- A pivot fixed in the side wall of a circuit breaker's steel frame. One pair carries the handle's yoke, another the latch; one design serves all four places, so 400,000 are needed a year.
- Datum: the wall's inner face. The wall is 1.5 mm thick with a 3.1 mm hole.
- The swinging leg is 1.5 mm thick, has a 5.15 mm hole, and runs 0.2 mm inside the wall. Yoke and latch are each one piece with a leg at both walls, and are in place before the pivots go in.
- Inside, a moving pin passes 2.3 mm from the datum. Outside, a lever passes 1.1 mm from the wall's outer face.
- Worst load: an estimated 410 N on each yoke pivot, when a hand pulls the handle with 100 N against welded contacts.
- Motion: up to 40° at each operation, greased.
- It must never work loose.

There is no room for a screw head or clip on either side of the wall, so the pivot is riveted. C10C is soft enough to head cold and to rivet over without cracking.

- **Shoulder.** It is 5 mm in diameter and 1.7 mm long, ending flush with the leg's inner face and 0.6 mm short of the moving pin. It needs no collar: the opposite wall keeps each leg on its stud. Without a collar it can also be pushed in from inside, through the leg's hole.
- **Bearing.** 410 / (5 × 1.5) = 55 MPa on the leg, low enough for greased soft steel.
- **Tail.** It is 3 mm thick, so the shoulder seats on a ring 1 mm wide. The load acts 0.95 mm inside the wall and bends the tail with 410 × 0.95 / 2.65 = 147 MPa.
- **Riveted head.** 4.5 mm across and 0.9 mm high, it stays 0.2 mm clear of the lever outside.

The studs are zinc plated.

The part in build123d (millimetres):

```python
"""Stud."""

from build123d import *

SHEET = 1.5
SMALL_PIN_D = 3
STUD_D = 5
FRAME_X = 21.8
YOKE_X = 20.1


def outline(*corners):
    """A face from corners (u, v) or (u, v, radius)."""
    with BuildSketch() as s:
        Polygon(*[c[:2] for c in corners])
        for c in corners:
            if len(c) > 2:
                fillet(s.vertices().sort_by_distance((*c[:2], 0))[0], c[2])
    return s.sketch


def revolved(*corners):
    with BuildPart() as p:
        with BuildSketch(Plane.XZ):
            add(outline(*corners))
        revolve()
    return p.part


STUD_L = FRAME_X - YOKE_X

r = SMALL_PIN_D / 2

result = revolved((0, -STUD_L), (STUD_D / 2, -STUD_L, 0.2), (STUD_D / 2, 0), (r, 0), (r, SHEET), (1.5 * r, SHEET), (1.5 * r, SHEET + 0.9, 0.4), (0, SHEET + 0.9))
```
